A small computer and two circuit boards ride in the front bay of a warehouse robot, and need one carrier that comes out as a unit. Datum: centre of the carrier, x across, y forward.

1. Four rubber mounts with M4 threads at (±158, ±32), 15 mm high, stand on the floor plate.
2. Computer: 90 × 80 mm, centred at x −103, M4 fixing holes at x −155 and −51, y 0.
3. Boards: 92 × 78 mm, centred at x 3 and x 102, M3 holes on 84 × 70 mm. Solder joints underneath need air.
4. Room: 352 mm across; 58 mm behind the datum and 53 mm ahead of it.
5. The three weigh under 1 kg together, on a vehicle that crosses floor joints all day.
6. All fastening is from above. 300 a year.

With under 1 kg to carry, stiffness and access decide the shape, not strength. The tray is 3 mm aluminium 5052, laser-cut and bent, 336 × 104 mm, which leaves 8 mm at each end and 1 mm at the tight front edge.

Both long edges are bent up into lips 16 mm high. They stiffen the 316 mm span between the mounts, so the boards aren't flexed on rough floor. The short ends stay open for tools and leads.

Once the tray is in, nobody can reach under it. So its threads are pressed in beforehand: 5.4 mm holes take clinch nuts for the computer, and eight 4.2 mm holes take M3 standoffs that hold the boards clear of the metal. These holes are drilled after bending, because a clinch fastener needs a truer hole than the laser gives. Four 4.5 mm holes take the mount screws.

The part in build123d (millimetres):

```python
"""Electronics tray."""

import math
from build123d import *

BRACKET_T = 3
BOARD_POST_D = 4.2                                          # shank of the M3 clinch standoffs
CLINCH_D = {4: 5.4, 5: 6.4}                                 # shanks of the clinch nuts
COMPUTER = (90, 80, 42)
FOOT_REACH = 7
TRAY = (336, 104)
TRAY_LIP = 16
MOUNT_PITCH = (316, 64)
COMPUTER_X, MOTION_X, POWER_X = -103, 3, 102
BOARD_PITCH = (84, 70)
CLEAR = {3: 3.4, 4: 4.5, 5: 5.5, 6: 6.6, 8: 9}


def polar(r, angle, at=(0, 0)):
    return at[0] + r * math.cos(math.radians(angle)), at[1] + r * math.sin(math.radians(angle))


def corners(pitch_x, pitch_y, at=(0, 0)):
    return [(at[0] + sx * pitch_x / 2, at[1] + sy * pitch_y / 2) for sx in (-1, 1) for sy in (-1, 1)]


def feet(size, at=(0, 0), turn=0):
    """The two fixing holes of a bought box."""
    return [polar(size[0] / 2 + FOOT_REACH, turn + angle, at) for angle in (0, 180)]


def bent_strip(plane, path, t):
    """The section of a bent sheet along its middle line; every inside radius is one thickness."""
    with BuildSketch(plane) as section:
        with BuildLine():
            FilletPolyline(*path, radius=1.5 * t)
        trace(line_width=t)
    return section.sketch


BOARD_POSTS = [p for x in (MOTION_X, POWER_X) for p in corners(*BOARD_PITCH, (x, 0))]

t, half = BRACKET_T, (TRAY[1] - BRACKET_T) / 2
with BuildPart() as tray:
    extrude(bent_strip(Plane.YZ, [(-half, TRAY_LIP), (-half, t / 2), (half, t / 2), (half, TRAY_LIP)], t), TRAY[0] / 2, both=True)
    for spots, d in ((corners(*MOUNT_PITCH), CLEAR[4]), (feet(COMPUTER, (COMPUTER_X, 0)), CLINCH_D[4]), (BOARD_POSTS, BOARD_POST_D)):
        with Locations(spots):
            Hole(d / 2)

result = tray.part
```
